This cover closes the right side of a low remote-controlled mower above its wheels. All sizes run from the machine's centreline, the deck's top and the rear ends of the deck's skirts. Two cross members, 20 mm wide, lie 98 and 315 mm forward and end 300 mm out; each offers an M6 thread 282 mm out, under a flat seat 304.5 mm up. A tie will hold the cover's rear to a post 130 mm up. The tyres' inner sides are 363 mm out. The rear motor's case fills 90 to 238 mm forward, up to 135 mm. A frame rail, 236 mm high, carries a soft pad 3 mm thick at 570 mm forward, and a headlamp below it reaches 212 mm up. The control box's lid ends 215 mm out. Branches brush the cover, rain runs over it, and 400 are made a year.

For 400 a year I avoid a mould and build the cover from flat facets: 1.5 mm DC01, laser-cut, folded, welded at the seams and powder coated white.

The outer side stands 329 mm out, 34 mm inside the tyres. Rear leg, slope, crown and nose each fold inward from it, 90 mm wide, and end in a 14 mm lip that stiffens the free edge. Small notches at the corners let each facet fold by itself, and the gaps close to a 0.4 mm weld seam.

The leg stops 60 mm forward, 30 mm short of the motor's case. Ahead of it the lower edge runs 223 mm up and falls to 213 mm at the nose's tip, above motor and lamp. The crown's underside meets the two seats, with a 6.6 mm hole over each thread, and 26 mm gaps in the lip let the cross members through. The nose presses the soft pad by about 0.7 mm, so it can't rattle. The step between crown and nose stays open on top for a separate plate, because in the flat it would overlap its neighbour.

CAD program (CadQuery, mm):

```python
"""Right fairing. x runs outward from its outer side, 329 mm from the machine's centreline; y forward from the rear ends of the deck's skirts, z up from the deck's top."""

import math
import cadquery as cq

CROSS_Y = (98, 315)
SHEET_T, SHEET_R, SEAM, RELIEF = 1.5, 1.5, 0.4, 0.8
FAIRING_X, FAIRING_W, FAIRING_LIP, FAIRING_BOLT_X = 329, 90, 14, 282
FOOT, KNEE, CROWN, BROW = (-20, 48), (-20, 240), (37, 306), (338, 306)
NOSE_ROOT, NOSE_TIP, NOSE_CHIN = (389, 247), (640, 237), (640, 213)
ARCH = ((340, 223), (69, 223), (60, 210), (60, 48))
CLEAR = {3: 3.4, 4: 4.5, 5: 5.5, 6: 6.6, 8: 9, 10: 11, 12: 12.5}


def facet(a, b):
    """A fairing's facet from corner a to corner b: x into the fairing, y toward the machine's middle, z along it; and its length."""
    way = cq.Vector(0, b[0] - a[0], b[1] - a[1])
    return cq.Plane(origin=(0, *a), xDir=(0, way.z, -way.y), normal=way), way.Length


def mitre(a, b, c):
    """Tangent of half the turn at corner b."""
    return math.tan(facet(a, b)[0].zDir.getAngle(facet(b, c)[0].zDir) / 2)


t, reach = SHEET_T, SHEET_T + SHEET_R
knee, crown, tip = mitre(FOOT, KNEE, CROWN), mitre(KNEE, CROWN, BROW), mitre(NOSE_ROOT, NOSE_TIP, NOSE_CHIN)
facets = [(FOOT, KNEE, 0, knee), (KNEE, CROWN, knee, crown), (CROWN, BROW, crown, 0), (NOSE_ROOT, NOSE_TIP, 0, tip)]


def inside(a, b, depth, along):
    """A point of the side, under the facet from a to b; a negative `along` counts back from b."""
    on, length = facet(a, b)
    spot = on.toWorldCoords((depth, 0, along % length))
    return spot.y, spot.z


def short(turn):
    """How far a fold stops short of a corner."""
    return reach * turn + RELIEF if turn else 0


def relief(a, b, c, turn):
    return [inside(a, b, depth, -short(turn)) for depth in (reach, reach + RELIEF)] + [
        inside(b, c, depth, short(turn)) for depth in (reach + RELIEF, reach)
    ]


def folded(on):
    """The section of a facet's bent sheet, from its fold at the side to its lip."""
    return (
        on.moveTo(reach + 1, 0)
        .lineTo(reach, 0)
        .tangentArcPoint((0, reach), relative=False)
        .lineTo(0, FAIRING_W - reach)
        .tangentArcPoint((reach, FAIRING_W), relative=False)
        .lineTo(FAIRING_LIP, FAIRING_W)
        .lineTo(FAIRING_LIP, FAIRING_W - t)
        .lineTo(reach, FAIRING_W - t)
        .tangentArcPoint((t, FAIRING_W - reach), relative=False)
        .lineTo(t, reach)
        .tangentArcPoint((reach, t), relative=False)
        .lineTo(reach + 1, t)
        .close()
    )


root = [inside(NOSE_ROOT, NOSE_TIP, depth, 0) for depth in (reach + t, reach)]
side = [
    inside(FOOT, KNEE, reach, 0),
    *relief(FOOT, KNEE, CROWN, knee),
    *relief(KNEE, CROWN, BROW, crown),
    inside(BROW, NOSE_ROOT, 0, reach / -facet(BROW, NOSE_ROOT)[0].zDir.z),
    inside(BROW, NOSE_ROOT, 0, -2.2),
    (root[0][0] - t, root[0][1]),
    *root,
    inside(NOSE_ROOT, NOSE_TIP, reach, -short(tip)),
    inside(NOSE_ROOT, NOSE_TIP, reach + RELIEF, -short(tip)),
    inside(NOSE_TIP, NOSE_CHIN, 0, short(tip)),
    NOSE_CHIN,
    *ARCH,
]
fairing = cq.Workplane("YZ").polyline(side).close().extrude(-t)

for a, b, start, end in facets:  # each facet is folded from the side, and returns in a lip
    on, length = facet(a, b)
    fold = folded(cq.Workplane(on).workplane(offset=short(start)))
    fairing = fairing.union(fold.extrude(length - short(start) - short(end)))
    if b != NOSE_TIP:  # the facets close up to a weld seam
        gaps = [t * turn + SEAM / 2 if turn else 0 for turn in (start, end)]
        fairing = fairing.union(
            cq.Workplane(on)
            .workplane(offset=gaps[0])
            .center(t / 2, FAIRING_W / 2)
            .rect(t, FAIRING_W - 2 * reach)
            .extrude(length - gaps[0] - gaps[1])
        )

# the nose folds down at its tip
chin = (
    cq.Workplane("YZ", origin=(-FAIRING_W / 2, 0, 0))
    .moveTo(*inside(NOSE_ROOT, NOSE_TIP, 0, -2 * reach))
    .lineTo(*inside(NOSE_ROOT, NOSE_TIP, 0, -reach * tip))
    .tangentArcPoint(inside(NOSE_TIP, NOSE_CHIN, 0, reach * tip), relative=False)
    .lineTo(*NOSE_CHIN)
    .lineTo(NOSE_CHIN[0] - t, NOSE_CHIN[1])
    .lineTo(*inside(NOSE_TIP, NOSE_CHIN, t, reach * tip))
    .tangentArcPoint(inside(NOSE_ROOT, NOSE_TIP, t, -reach * tip), relative=False)
    .lineTo(*inside(NOSE_ROOT, NOSE_TIP, t, -2 * reach))
    .close()
    .extrude(FAIRING_W / 2 - reach - SEAM, both=True)
)
fairing = fairing.union(chin)

for a, b, turn in ((KNEE, CROWN, knee), (CROWN, BROW, crown)):  # mitres of the lips
    place = facet(a, b)[0].location * cq.Location((0, FAIRING_W, 0), (0, 1, 0), -math.degrees(math.atan(turn)))
    gap = cq.Workplane("XY").box(3 * FAIRING_LIP, 2 * reach, SEAM).val().moved(place)
    fairing = fairing.cut(cq.Workplane(obj=gap))

# the cross members pass the lip
for y in CROSS_Y:
    fairing = fairing.cut(
        cq.Workplane("XY", origin=(-FAIRING_W, y - 13, CROWN[1] - FAIRING_LIP))
        .box(reach, 26, FAIRING_LIP, centered=False)
    )

fairing = fairing.cut(
    cq.Workplane("XY", origin=(0, 0, CROWN[1]))
    .pushPoints([(FAIRING_BOLT_X - FAIRING_X, y) for y in CROSS_Y])
    .circle(CLEAR[6] / 2)
    .extrude(-t)
)

result = fairing
```
